Please design the rail that stiffens the top edge of a drone's sheet-metal fuselage and takes the wing's weight and lift. There is one on each side, so 48 a year.

Take the front wing bolt as datum. The rear bolt is 350 mm aft at the same height. The rail lies against the inside of the 0.76 mm aluminium side sheet. It has the band from 27.5 mm below the bolts, where the landing gear's posts end, to 25.5 mm above them, and from a frame 740 mm ahead to a firewall 630 mm behind.

At each bolt a stepped bush comes in from outside, 22 mm across, with an 18 mm inner end. It is clamped hard against a stiff wing lug whose face is 21 mm inboard of the side sheet, and it can take bending. The lug must not touch the rail. A hard landing puts about 3.6 kN vertically on each bush.

The danger here is twist. The lug pulls well inboard of the rail, and an open section held in one wall would roll. I use drawn 6061-T6 box, 19.05 × 50.8 × 1.5 mm, sawn to 1,336 mm. It stops 2 mm short of the lug and nearly fills the height available.

Each bush bears in both walls, in an 18 mm hole inside and a 22 mm hole outside. Since the bush is fixed to the lug, it stays square and keeps the rail square too. The thin side sheet takes load only in its own plane, so nearly all of the 3.6 kN passes through the outer wall beside it. That is 3,600 / (22 × 1.5) = 109 MPa in the larger hole, against a yield strength of about 240 MPa. Both seats are reamed in line from the outer side, which the step makes possible.

Eight 3.3 mm rivet holes go through the outer wall only. The rivets hold the rail to the sheet while the adhesive sets, and back up the bond afterwards.

The model, in build123d:

```python
"""Upper longeron. x outward; z aft, from 60 mm ahead of the front wing bolt; y = 0 at the bolts' height. The wing's bushes bear in both walls, in holes reamed in line, and so keep it from twisting."""

import math
from build123d import *

RIVET_HOLE = 3.3
WING_BOLTS = (60, 410)
WING_BUSH = (18, 22)
UPPER_BOX, UPPER_RUN = (19.05, 50.8, 1.5), (-650, 686)
UPPER_RIVETS = (-560, -320, -80, 10, 110, 260, 460, 640)
CUT = Mode.SUBTRACT


def outline(corners):
    """The face inside corners (x, y) or (x, y, radius)."""
    points, turns = [Vector(*c[:2]) for c in corners], []
    for k, (corner, p) in enumerate(zip(corners, points)):
        a, b = (points[k - 1] - p).normalized(), (points[(k + 1) % len(points)] - p).normalized()
        half, radius = math.radians(a.get_angle(b)) / 2, corner[2] if len(corner) > 2 else 0
        reach = radius / math.tan(half)
        turns.append([p + a * reach, p + (a + b).normalized() * (radius / math.sin(half) - radius), p + b * reach] if radius else [p])
    edges = []
    for turn, following in zip(turns, turns[1:] + turns[:1]):
        if len(turn) == 3:
            edges.append(Edge.make_three_point_arc(*turn))
        if (turn[-1] - following[0]).length > 1e-6:
            edges.append(Edge.make_line(turn[-1], following[0]))
    return Face(Wire(edges))


def window(x0, x1, y0, y1, radius=0):
    return outline([(x0, y0, radius), (x0, y1, radius), (x1, y1, radius), (x1, y0, radius)])


def slab(face, z0, z1, plane=Plane.XY, mode=Mode.ADD):
    extrude(plane.offset(min(z0, z1)) * face, amount=abs(z1 - z0), dir=plane.z_dir, mode=mode)


def rounds(points, diameter, z0, z1, plane=Plane.XY, mode=Mode.ADD):
    with Locations(*(plane.location * Pos(x, y, (z0 + z1) / 2) for x, y in points)):
        Cylinder(diameter / 2, abs(z1 - z0), mode=mode)


def holes(points, diameter, z0, z1, plane=Plane.XY):
    rounds(points, diameter, z0, z1, plane, CUT)


def centred(size, radius=0, at=(0, 0)):
    return window(at[0] - size[0] / 2, at[0] + size[0] / 2, at[1] - size[1] / 2, at[1] + size[1] / 2, radius)


def box_tube(size, z0, z1):
    width, high, wall = size
    slab(centred((width, high)), z0, z1)
    slab(centred((width - 2 * wall, high - 2 * wall)), z0, z1, mode=CUT)


bolts, half = [(0, y) for y in WING_BOLTS], UPPER_BOX[0] / 2
with BuildPart() as box:
    box_tube(UPPER_BOX, *UPPER_RUN)
    holes([(0, y) for y in UPPER_RIVETS], RIVET_HOLE, 0, half, Plane.YZ)
    holes(bolts, WING_BUSH[1], 0, half, Plane.YZ)
    holes(bolts, WING_BUSH[0], -half, 0, Plane.YZ)

result = box.part
```
